On top of a sampling cup, this housing joins a worm gearmotor to the spindle that turns the scraper below. With the spindle's axis and the housing's underside as datum, the motor's 46 × 32 mm face lies 18 mm up and runs from 31.5 mm ahead to 14.5 mm behind the axis, with a boss 10 mm across and 0.8 mm high and M3 threads 25 mm ahead and 8 mm behind, 9 mm to each side. The spindle, pushed in from below, needs a 12 × 16 × 3 mm lip seal under two sealed 10 × 15 × 4 mm ball bearings, and its set screw must be reached from behind at 13.1 mm height; the printed cup offers M3 inserts 8 mm ahead and 27 mm to each side, and two 5.7 mm pegs, 2 mm high, under the front motor screws. The motor can give 0.5 N m, the surroundings are dusty, and 200 are made a year.

Seal, bearings and motor must share one axis. The housing is therefore milled from 6061, with the seats for all three cut from below in one set-up. The seal comes first, in a seat 3.5 mm deep, and keeps the cup's dust from the bearings. Their bore is 14.986 mm, a light press. At the top, a pilot of 10.05 mm centres the motor's boss.

The motor's screws also enter from below, in counterbores 12 mm deep, which leaves 6 mm of metal under their heads. The front two counterbores drop over the cup's pegs and so place the housing without extra holes.

Two ears 4 mm thick take the screws into the cup. They stand 28 mm from the axis, so even 0.5 N m loads each with only about 9 N.

A 3.4 mm hole lets the key reach the set screw. It opens above the bearings, whose own seals keep out the dust that enters there. A pocket ahead of the bearings saves weight and leaves 2 mm of wall to the seal's seat. The thinnest wall there is 1 mm, beside the rear screws' counterbores.

The model, in OpenSCAD:

```openscad
// Spindle housing.

$fn = 96;

CLEAR_3 = 3.4;
COUNTERBORE_3 = 6;
LEAD_IN = 0.3;
BEARING_PRESS = 0.014;
GASKET_ROOM = 1;
CUP_ROOF = 34.5;
HOUSING_Z = CUP_ROOF + GASKET_ROOM;
HOUSING_H = 18;
HOUSING_EARS = [[-8, -27], [-8, 27]];
HOUSING_EAR_T = 4;
HOUSING_EAR_R = 4.5;
HOUSING_EAR_FILLET = 4.4;
HOUSING_POCKET = [-20.5, -10, -13.5, 13.5, 4.5];
HOUSING_POCKET_FLOOR = 2;
HOUSING_SCREW_SEAT = 12;
HOUSING_THROAT_D = 13.6;
HOUSING_PILOT_D = 10.05;
HOUSING_PILOT_L = 0.9;
GEARBOX = [46, 32, 25];  // worm gear motor 46 x 32
GEARBOX_END = 14.5;
GEARBOX_R = 3;
GEARBOX_SCREWS = [for (x = [-25, 8], y = [-9, 9]) [x, y]];
SEAL = [12, 16, 3];  // lip seal G 12 x 16 x 3
SEAL_ROOM = 3.5;
SPINDLE_BEARING = [10, 15, 4];
SPINDLE_SCREW_Z = 48.6;
SPINDLE_KEY_WAY = 3.4;
eps = 0.01;

// A rounded rectangle between its edges.
module panel(u0, u1, v0, v1, radius) {
    translate([u0 + radius, v0 + radius])
        offset(r = radius)
            square([u1 - u0 - 2 * radius, v1 - v0 - 2 * radius]);
}

// A bore that goes up from z = 0 and opens the face there.
module hole(d, depth) {
    translate([0, 0, -eps])
        cylinder(h = depth + eps, d = d);
}

// A fitting bore with its lead-in.
module seat(d, depth) {
    hole(d, depth);
    translate([0, 0, -eps])
        cylinder(h = LEAD_IN + eps, r1 = d / 2 + LEAD_IN + eps, r2 = d / 2);
}

module counterbored(d, head_d, head_depth, depth) {
    hole(d, depth);
    hole(head_d, head_depth);
}

module housing_plan() {
    panel(GEARBOX_END - GEARBOX[0], GEARBOX_END, -GEARBOX[1] / 2, GEARBOX[1] / 2, GEARBOX_R);
}

// Both ears as one strip across the housing, with fillets where they leave its sides.
module housing_foot() {
    x = HOUSING_EARS[1][0];
    y = HOUSING_EARS[1][1];
    r = HOUSING_EAR_R;
    half = r + 0.5;
    root_x = half + HOUSING_EAR_FILLET;
    root_y = GEARBOX[1] / 2 + HOUSING_EAR_FILLET;

    panel(x - half, x + half, -y - r, y + r, r);
    difference() {
        translate([x - root_x, -root_y])
            square([2 * root_x, 2 * root_y]);
        for (sx = [-1, 1], sy = [-1, 1])
            translate([x + sx * root_x, sy * root_y])
                circle(r = HOUSING_EAR_FILLET);
    }
}

module housing() {
    height = HOUSING_H;
    seat_d = SPINDLE_BEARING[1];
    width = SPINDLE_BEARING[2];
    p = HOUSING_POCKET;

    difference() {
        union() {
            linear_extrude(height) housing_plan();
            linear_extrude(HOUSING_EAR_T) housing_foot();
        }

        translate([0, 0, HOUSING_POCKET_FLOOR])
            linear_extrude(height)
                panel(p[0], p[1], p[2], p[3], p[4]);

        seat(SEAL[1], SEAL_ROOM);
        hole(seat_d - BEARING_PRESS, SEAL_ROOM + 2 * width);
        hole(HOUSING_THROAT_D, height - HOUSING_PILOT_L);
        hole(HOUSING_PILOT_D, height + eps);

        for (at = GEARBOX_SCREWS)
            translate(at)
                counterbored(CLEAR_3, COUNTERBORE_3, HOUSING_SCREW_SEAT, height + eps);

        for (at = HOUSING_EARS)
            translate(at)
                hole(CLEAR_3, HOUSING_EAR_T + eps);

        // the key reaches the spindle's set screw here
        translate([GEARBOX_END, 0, SPINDLE_SCREW_Z - HOUSING_Z])
            rotate([0, -90, 0])
                hole(SPINDLE_KEY_WAY, GEARBOX_END);
    }
}

housing();
```
